Hold down a 15 kg battery in a floor robot. It must come out from above after four screws.

The battery is 190 mm long, 230 mm wide and stands on feet that already keep it from sliding. Datum: the tops of four M5 posts, level with each other, z up; x is forward from the battery's middle.
- Posts at x = −19 and 41, 127 mm to each side of the centre line.
- Battery's top at z = 178.
- On top, a handle ends at x = −50 and plugs begin at x = 63.
- A rubber cushion, 70 × 200 × 3 mm, goes between and should be pinched to about 2.5 mm.
- A cover lies at z = 204.

The robot brakes at up to 3.4 m/s². Dry air. 200 a year.

Braking puts 15 × 3.4 = 51 N on the battery, less than its weight needs to tip, so this piece mainly stops it from hopping and rattling. A thin steel hat does that: S235, 1.9 mm, laser-cut, bent four times and zinc plated. The feet are bent first, while the sheet is still open.

The legs stand just outside the battery, 0.95 mm off each side, so it lifts out without rubbing. The crown's underside is 180.5 mm above the posts, 2.5 mm over the battery. Screwing down the feet therefore pinches the cushion, but only at its ends. Squeezing all of it by 0.5 mm would take about 70 × 200 mm² × 0.6 MPa = 8 kN, and less than 100 N bows the thin crown by as much. So the crown arches, and the cushion's middle stays about 3 mm thick: the 2.5 mm asked for is missed there. The ends still press with roughly 200 N each, together well over the battery's weight of 147 N, which is enough against hopping and rattling.

To pinch all of it to about 2.5 mm, two things must change. The cushion must be a soft cellular rubber that gives by 0.5 mm at about 0.02 MPa: 70 × 200 mm² × 0.02 MPa = 280 N, still well over the battery's weight. And the crown needs a steel bar, 6 mm wide, 12 mm high and 220 mm long, welded on top along its middle from leg to leg, before plating. Crown and bar together have a second moment of area of about 3200 mm⁴, against 43 mm⁴ for the crown alone, and bow by less than 0.1 mm under that load. The bar's top, at 194.4 mm, stays 9.6 mm below the cover.

It is 76 mm wide. That covers the cushion and the posts' 60 mm spacing, and leaves 23 mm to the handle and 14 mm to the plugs. The feet end 134 mm from the centre line, with 5.5 mm holes for the M5 screws. The top is at 182.4 mm, well below the cover.

The part in CadQuery (millimetres):

```python
"""Battery strap. z = 0 is the tops of the posts; x = 0 is the strap's middle, 11 ahead of the battery's.

BASE_Z, BATTERY_Z, BATTERY_TOP and STRAP_Z count from the floor.
"""

import cadquery as cq

SHEET = 1.9
CLEAR = {3: 3.4, 4: 4.5, 5: 5.5, 6: 6.6, 8: 9, 10: 11}
BASE_Z = 26
SHEET_R = 2
BATTERY = (190, 230, 205)
MAT_T = 3
BATTERY_Z = BASE_Z + MAT_T
BATTERY_TOP = BATTERY_Z + BATTERY[2]
STRAP_W = 76
STRAP_FOOT = 134
STRAP_HOLES = (60, 254)
STRAP_POST = 30
STRAP_Z = BASE_Z + STRAP_POST
CUSHION_FITTED = 2.5


def hat(t, half, high, foot):
    """A hat section that stands on v = 0: legs at +-half, high to the underside of its crown."""
    right = [(half - t / 2, high), (half - t / 2, 0), (foot, 0), (foot, t), (half + t / 2, t), (half + t / 2, high + t)]
    return right + [(-u, v) for u, v in right[::-1]]


leg = BATTERY[1] / 2 + SHEET
high = BATTERY_TOP + CUSHION_FITTED - STRAP_Z
x, y = STRAP_W, leg + SHEET  # a box around the bends, clear of the feet's ends

strap = (
    cq.Workplane("YZ")
    .polyline(hat(SHEET, leg, high, STRAP_FOOT))
    .close()
    .extrude(STRAP_W / 2, both=True)
)

# the insides of the bends, then their outsides
strap = (
    strap.edges("|X")
    .edges(cq.selectors.BoxSelector((-x, -y, SHEET / 2), (x, y, high + SHEET / 2)))
    .fillet(SHEET_R)
)
strap = (
    strap.edges("|X and (<Z or >Z)")
    .edges(cq.selectors.BoxSelector((-x, -y, -SHEET), (x, y, high + 2 * SHEET)))
    .fillet(SHEET_R + SHEET)
)

strap = (
    strap.copyWorkplane(cq.Workplane("XY", origin=(0, 0, SHEET)))
    .rarray(*STRAP_HOLES, 2, 2)
    .hole(CLEAR[5])
)

result = strap
```
